Behind the robot's boom, hoses leave through a coil-spring guard that sits on a short tube. Two side plates hold this tube off the boom's back; design one to serve as either.

Datum: the edge where the boom's open end meets its flat back.
- The tube is 76.1 mm outside. Its axis passes a point 80 mm beyond the boom's end and 62 mm behind its back, and points outward and rearward at 45 degrees.
- The tube runs from 40 mm before that point to 60 mm past it. The spring begins at the point, so keep off the tube from there on.
- Frame plates on the boom's end reach level with its back. They come off sideways for service: leave at least 5 mm.

Allow 500 N from the hoses at the tube's mouth, in the plates' plane. 80 a year.

The two plates stand parallel and touch the tube's sides, so each can be flat: 6 mm S355, laser-cut and welded, with no saddle to shape.

Each plate stands on the last 70 mm of the boom's back. At the boom's end it steps 8 mm away from the back before reaching outward, which lets the frame plates slide past. It then follows the tube for 32 mm and stops 8 mm short of the point where the spring begins.

The narrowest section runs from that step square to the lower edge, 30.5 mm. The 500 N acts up to 155 mm from it, which makes 39 Nm a plate. On 930 mm³ that is 42 MPa.

Being flat and without bends, one outline serves both sides.

The part in CadQuery (millimetres):

```python
"""Rear guard lug."""

import math
import cadquery as cq


def sin(angle):
    return math.sin(math.radians(angle))


def cos(angle):
    return math.cos(math.radians(angle))


BOOM_X = (-670, 595)
REAR_GUARD_AT, REAR_GUARD_LEAN = (675, 0, -62), 45

REAR_GUARD = cq.Plane(
    origin=REAR_GUARD_AT,
    xDir=(sin(REAR_GUARD_LEAN), 0, cos(REAR_GUARD_LEAN)),
    normal=(cos(REAR_GUARD_LEAN), 0, -sin(REAR_GUARD_LEAN)),
)


def make_rear_guard_lug():
    """Two of them hold the guard's tube off the boom's back. The brief's datum edge lies at x = 595, z = 0; x points out of the boom's open end, z from its back into the boom, and y = 0 is the middle of the plate's thickness."""
    places = [REAR_GUARD.toWorldCoords((u, 0, v)) for u, v in ((22, -40), (22, -8), (-30, -8))]
    corners = [(p.x, p.z) for p in places]
    return (
        cq.Workplane("XZ")
        .polyline([(BOOM_X[1] - 70, 0), (BOOM_X[1], 0), (BOOM_X[1], -8), *corners])
        .close()
        .extrude(3, both=True)
    )


result = make_rear_guard_lug()
```
